This block holds the free end of a lead screw at the end of a linear slide. Datums are its foot on the base, the centreline, and its inner face toward the carriage.

The screw axis is 27 above the foot. A 5 × 13 × 4 ball bearing sits from 3 to 7 behind the inner face and must float along the axis. Outside it come a 9 mm clip and the screw's slotted tip, which a user turns with a screwdriver. A rail 15 wide and 10 high runs through the foot; its flank at 7.5 off centre, away from the sensor side, sets the block's position. The base is 42 wide and ends 10 behind the inner face. Two M4 screws come up through it at ±15, 5 behind the inner face, and reach 6.2 above the foot.

A load plate passes 38 above the foot. An over-running carriage may push at axis height with 150 N. We need 1,500 a year, for dry indoor use.

Screw and rail must agree, so bore and notch have to be cut together. That favours milling from 6061 aluminium, with foot, notch and bearing seat in one set-up.

The seat is 13 H7 and open toward the carriage. A lip with an 11.5 mm opening lies 0.5 mm beyond the bearing, which leaves it free to float; the clip and a screwdriver pass through the opening. The notch is 15.1 × 10.1 mm. Its datum flank bears on the rail, all the side play lies opposite, and 3 mm reliefs clear the corners.

Above the notch the block steps in to a crown of 10 mm radius, leaving 3.5 mm round the bearing. The top is at 37 mm, just under the load plate.

An over-run tips the block about its outer edge: 150 × 27 / 5 / 2 = 405 N on each M4 screw, which 6.2 mm of engaged thread takes easily.

The model, in CadQuery:

```python
"""End block.

The origin lies on the screw axis at the outer face: x runs up (the foot is at x = -27), y toward the sensor side,
z toward the carriage (the inner face is at z = 10).
"""

from math import radians, tan
import cadquery as cq

PITCH = {2: 0.4, 2.5: 0.45, 3: 0.5, 4: 0.7}
DRILL_POINT = 140
EDGE = 0.3                                  # broken edges and lead-ins
WIDTH = 42
BASE_T = 8
FOOT_SPAN = 30
FOOT_TAP, FOOT_DRILL = 7.3, 8.4
AXIS_H = 35                                 # screw axis above the base's underside
RISE = AXIS_H - BASE_T
RAIL_W = 15
RAIL_PLAY = 0.1
NOTCH_H, NOTCH_RELIEF, NOTCH_LEAD = 10.1, 3, 0.6    # the rail is the key that lines up the block
NOTCH_W = RAIL_W + RAIL_PLAY
NOTCH_SHIFT = RAIL_PLAY / 2                         # all the play lies at the flank on the sensor side
END_T, SHOULDER_H, CROWN_R, BLEND_R = 10, 29, 10, 5
TIP_BEARING = (5, 13, 4, 7.6)               # 695: bore, outside, width, inner ring
TIP_BEARING_X, TIP_FLOAT, TIP_LIP_D = 3, 0.5, 11.5      # the bearing floats along the axis
MID = WIDTH / 2


def pair(span, middle=0):
    return [middle - span / 2, middle + span / 2]


NOTCH_FLANKS = pair(NOTCH_W, NOTCH_SHIFT)
NOTCH_CORNERS = [(NOTCH_H - RISE, y) for y in NOTCH_FLANKS]


def turned(profile):
    """A solid of revolution about z through (radius, z) corners."""
    return cq.Workplane("XZ").polyline(profile).close().revolve(360, (0, 0, 0), (0, 1, 0))


def tapped(d, thread, drilled):
    """A blind tapped hole down from z = 0, with its countersink and drill point."""
    core = (d - PITCH[d]) / 2
    point = core / tan(radians(DRILL_POINT / 2))
    return turned([(0, 0), (0, -drilled - point), (core, -drilled), (core, -thread), (d / 2, -thread),
                   (d / 2, -EDGE), (d / 2 + EDGE, 0)])


def foot_cuts(thickness):
    """The rail notch and two M4 holes in the block's foot, which faces -x."""
    cuts = (
        cq.Workplane("XY")
        .moveTo(-RISE, NOTCH_SHIFT).rect(2 * NOTCH_H, NOTCH_W).extrude(thickness)
        .pushPoints([(-RISE, y) for y in NOTCH_FLANKS]).polygon(4, 2 * NOTCH_LEAD).extrude(thickness)
        .pushPoints(NOTCH_CORNERS).circle(NOTCH_RELIEF / 2).extrude(thickness)
    )
    hole = tapped(4, FOOT_TAP, FOOT_DRILL).rotate((0, 0, 0), (0, 1, 0), -90)
    for y in pair(FOOT_SPAN):
        cuts = cuts.union(hole.translate((-RISE, y, thickness / 2)))
    return cuts


def end_block_blank():
    shoulder = SHOULDER_H - AXIS_H
    return (
        cq.Workplane("XY")
        .moveTo(0, -CROWN_R)
        .threePointArc((CROWN_R, 0), (0, CROWN_R))
        .lineTo(shoulder, CROWN_R)
        .lineTo(shoulder, MID)
        .lineTo(-RISE, MID)
        .lineTo(-RISE, -MID)
        .lineTo(shoulder, -MID)
        .lineTo(shoulder, -CROWN_R)
        .close()
        .extrude(END_T)
        .edges("|Z").filter(lambda e: abs(e.Center().x - shoulder) < 0.01)     # both corners of each shoulder
        .fillet(BLEND_R)
        .faces("|Z").edges().chamfer(EDGE)
    )


lip, seat, floor = TIP_LIP_D / 2, TIP_BEARING[1] / 2, TIP_BEARING_X - TIP_FLOAT
result = (
    end_block_blank()
    .cut(turned([(0, 0), (lip + EDGE, 0), (lip, EDGE), (lip, floor), (seat, floor), (seat, END_T - EDGE),
                 (seat + EDGE, END_T), (0, END_T)]))
    .cut(foot_cuts(END_T))
)
```
